An energy chain's upper run has to slide on past the point where its lower run ends. Design the ledge that carries one edge of it.

Datum: trough floor z = 0, wall's inner face y = 0, x from one end of a 960 mm pitch.
- Chain: glass-filled nylon, side links from y 2 to 10. Its underside must run at z = 60.
- Wall: 3 mm steel with 7.5 mm holes at x 120, 360, 600 and 840, z 52.5. M6 screws come through and stand 13 mm into the ledge.
- The next ledge's pitch starts at x = 960.

The chain weighs about 5 kg per metre with its cables, half on each side, and moves at up to 1.6 m/s over three shifts. Hall temperature swings by 20 K. We use 640 a year.

The load is tiny, 25 N per metre, but it slides all day, so the material matters more than the section. HDPE slides well on nylon without grease, shrugs off coolant, and comes as strip that only needs sawing, chamfering, drilling and tapping.

The section is 20 mm out from the wall by 15 mm high. Centred on the screws at z 52.5, its top comes to 60 mm. It passes under the chain's side links with 10 mm to spare, so a chain that wanders stays on it. The 13 mm of M6 thread ends inside the plastic.

HDPE grows about 0.15 mm per metre and kelvin, which makes 2.9 mm over 20 K. The strip is therefore 956 mm long on its 960 mm pitch and leaves 4 mm at each joint.

An M6 screw can sit 0.75 mm high or low in its 7.5 mm hole, so one strip may stand up to 1.5 mm above the next, and the chain would catch on a square edge. The upper edge at each end therefore has a chamfer of 3 mm, which still starts 1.5 mm below the top of the lower strip. The lower edges have it too, so that a strip can go on either way up.

The model, in CadQuery:

```python
"""Glide strip. x as in the brief, z off the trough's wall; y = 0 is the screws' line, 52.5 above the trough's floor."""

import cadquery as cq

TROUGH_LENGTH = 960
GLIDE = (20, 15)
GLIDE_PITCH = 240
END_CHAMFER = 3  # neighbours may differ in height by 1.5


def along(pitch, length, y=0):
    return [(pitch / 2 + k * pitch, y) for k in range(round(length / pitch))]


thick = GLIDE[0]

result = (
    cq.Workplane("XY")
    .center(TROUGH_LENGTH / 2, 0)
    .rect(TROUGH_LENGTH - 4, GLIDE[1])
    .extrude(thick)
    .edges("|Z")
    .chamfer(END_CHAMFER)  # above and below, so that either edge can be the upper one
    .cut(
        cq.Workplane("XY")
        .pushPoints(along(GLIDE_PITCH, TROUGH_LENGTH))
        .circle(6 / 2)
        .extrude(thick)
    )
)
```
